Three springs like this hold a laboratory plate sideways in its nest while it is shaken, each pressing with 8 to 16 N, and the plate has to ride past them from above by hand. Measured from the plate's edge and the underside of its flange, the flange is usually 6.1 mm high but may be lower, and the edge varies by 0.5 mm; the spring stands in a plastic well that is 11 mm wide at its bottom, widens upward by 1.5° a side and reaches 14.6 mm down, with its front wall 4.3 mm and its back wall 6.6 mm behind the edge, opening above 5.6 mm height into a bay 15 mm wide and 7.1 mm deep. Below the bay, the nest's own wall faces the plate, 1.1 mm or more behind the edge. The well's bottom can be shaped to suit the foot, nothing may reach through it, temperatures run to 100 °C with ethanol wiping, and 9,000 are used a year.

Plastic fingers would relax at 100 °C, so this is stainless 301 spring strip, 0.4 mm thick and 11 mm wide, blanked and then formed. It is formed with the foot's bend at 16.5° and the roll at 143°; the program draws it pressed, at 10° and 147°, and made like that it would not press at all.

A long upright leg keeps the force steady as plates vary. It runs 21.6 mm up from the foot and rolls over at the top with an inside radius of 1.6 mm, four thicknesses, to avoid cracking. At the full 16 N, acting 16 mm above the foot's bend, the stress is 16 x 16 / 0.293 = about 870 MPa, which hard spring strip bears.

From the roll, a curved ramp of 11 mm radius guides the plate in. The nose below it projects 0.3 mm over a 6.1 mm flange and holds it down; a 5.4 mm tail presses on lower flanges.

The 4.5 mm foot leans 10° and carries a 0.3 mm barb on each edge. These bite into the well's side walls, so no hole through its floor is needed. They can't keep the foot from tipping, so the well's bottom must narrow to a wedge that backs it.

CAD program (build123d, mm):

```python
"""Clip. Drawn pressed by the plate, which lies toward +y with its edge at y = 0 and its flange's underside at z = 23; the nose hooks over the flange. Without a plate the leg leans on the well's front wall."""

from build123d import *

CLIP_W, CLIP_T = 11, 0.4
CLIP_R = 4 * CLIP_T
CLIP_FOOT, CLIP_COCK, BARB, BARB_L = 4.5, 10, 0.3, 2.5
# After the foot: (bend, inner radius, how much further it is bent when free, next run) for the foot's bend, roll, ramp, nose and tail
CLIP_BENDS = [(CLIP_COCK, CLIP_R, 6.5, 21.6), (147, CLIP_R, -4, 0.5), (26, 11, 0, 0.5), (25, CLIP_R, 0, 1), (-20, CLIP_R, 0, 5.4)]
DAM_Y = -4.3
WELL_Z = 8.4
CLIP_TIP = (DAM_Y - CLIP_T / 2, WELL_Z)


def rounded(corners):
    """A face through corners (x, y) or (x, y, radius)."""
    with BuildSketch(mode=Mode.PRIVATE) as sketch:
        with BuildLine():
            Polyline([c[:2] for c in corners], close=True)
        make_face()
        for x, y, *radius in corners:
            if radius:
                fillet(sketch.vertices().sort_by_distance((x, y, 0))[0], radius[0])
    return sketch.sketch


def clip_foot():
    """The plane of the foot's back, with x up the foot from its tip."""
    along = Vector(0, 0, 1).rotate(Axis.X, CLIP_COCK)
    return Plane((0, *CLIP_TIP), x_dir=along, z_dir=along.rotate(Axis.X, -90)).offset(-CLIP_T / 2)


def clip_barb(side):
    """A barb on one edge of the foot, in the foot's plane."""
    return [(x, side * (CLIP_W / 2 + proud)) for x, proud in ((0.5, 0), (BARB_L, BARB), (BARB_L + 0.2, 0))]


with BuildPart() as clip:
    with BuildSketch(Plane.YZ):
        with BuildLine():
            run = PolarLine(CLIP_TIP, CLIP_FOOT, 90 + CLIP_COCK)
            for angle, radius, _, length in CLIP_BENDS:
                bend = JernArc(run @ 1, run % 1, radius + CLIP_T / 2, -angle)
                run = Line(bend @ 1, bend @ 1 + (bend % 1) * length)
        trace(line_width=CLIP_T)
    extrude(amount=CLIP_W / 2, both=True)
    with BuildSketch(clip_foot()):
        add([rounded(clip_barb(side)[::-side]) for side in (-1, 1)])
    extrude(amount=CLIP_T)

result = clip.part
```
